Four corner posts join the floor frame of a hydraulic spraying robot to the deck that carries its arm; 96 are needed a year. Measured from the floor, each stands on the frame's flanges at 196.6 mm and meets the deck's underside at 585 mm, with its two outer faces 11.4 mm inside the frame's outside. The flanges are 50.8 mm wide, so the post's inner corner hangs 11.4 mm beyond them both ways. The worst-loaded post also anchors the cylinder that swings the arm: two 12.7 mm plates grip its inner corner about 316 mm above the floor and bring in 5.6 kN, level and along the post's diagonal, reversing every second or two inside a closed, painted base.

The side load on the anchoring post decides the section, since the arm's weight is small beside it. I treat the post as a beam held at both ends, 388.4 mm long, with 5.6 kN acting 119 mm above its foot. That gives about 320 N m at the foot.

A 50.8 mm square tube with a 4.76 mm wall takes this at about 37 MPa across its diagonal. That is low for S235 under a steady load, but this load reverses, so the weld at the foot sees a swing of about 74 MPa. A fillet weld round a tube's end stands only about 26 MPa of swing indefinitely, whatever the steel, and the inner corner has no flange to be welded to. The tube alone would crack at the anchoring post's foot, out of sight.

The anchoring post therefore has two wings of 6.35 mm steel plate, 100 mm wide and 388.4 mm long. One runs from each of its inner faces along the wall, 10 mm in from the post's outer face to clear the anchor plates, and is welded to post, flange and deck. The anchor plates end about 2.5 mm from the wings, so each wing's long weld to the post runs on its other side, toward the wall, and is made before the post goes into the frame. Post and wings together have a second moment of about 1.8 million mm⁴ across the diagonal, with the outer corner 59 mm from the neutral line. The 320 N m then gives about 10.5 MPa, a swing of 21 MPa, and the unwelded inner corner lies close to the neutral line. A square tube is equally stiff in both directions, and its flat faces give the anchor plates a straight seat.

All four posts are the same tube, cut to the same length, so the saw needs one stop setting. Each is one square cut at either end, with no holes. Mild steel welds to frame and deck without preheating.

The model, in CadQuery, shows the anchoring post; the other three are the same tube without wings:

```python
"""Anchoring post; the other three have no wings. Its foot is z = 0, which lies 196.6 mm above the floor."""

import cadquery as cq

PLINTH_Z = 95
PLINTH_H = 101.6
PLINTH_TOP = PLINTH_Z + PLINTH_H
DECK_Z = 585
POST, POST_WALL, POST_H = 50.8, 4.76, DECK_Z - PLINTH_TOP
WING_W, WING_T, WING_IN = 100, 6.35, 10  # the last: from the post's outer face


def square_tube(width, height, wall, length):
    outer = cq.Workplane("XY").rect(width, height).extrude(length).edges("|Z").fillet(2 * wall)
    inner = (
        cq.Workplane("XY")
        .rect(width - 2 * wall, height - 2 * wall)
        .extrude(length)
        .edges("|Z")
        .fillet(wall)
    )
    return outer.cut(inner)


post = square_tube(POST, POST, POST_WALL, POST_H)

# Wings on the two inner faces, which look along -X and -Y
out, across = -(POST + WING_W) / 2, (POST - WING_T) / 2 - WING_IN
post = post.union(cq.Workplane("XY").center(out, across).rect(WING_W, WING_T).extrude(POST_H))
post = post.union(cq.Workplane("XY").center(across, out).rect(WING_T, WING_W).extrude(POST_H))

result = post
```
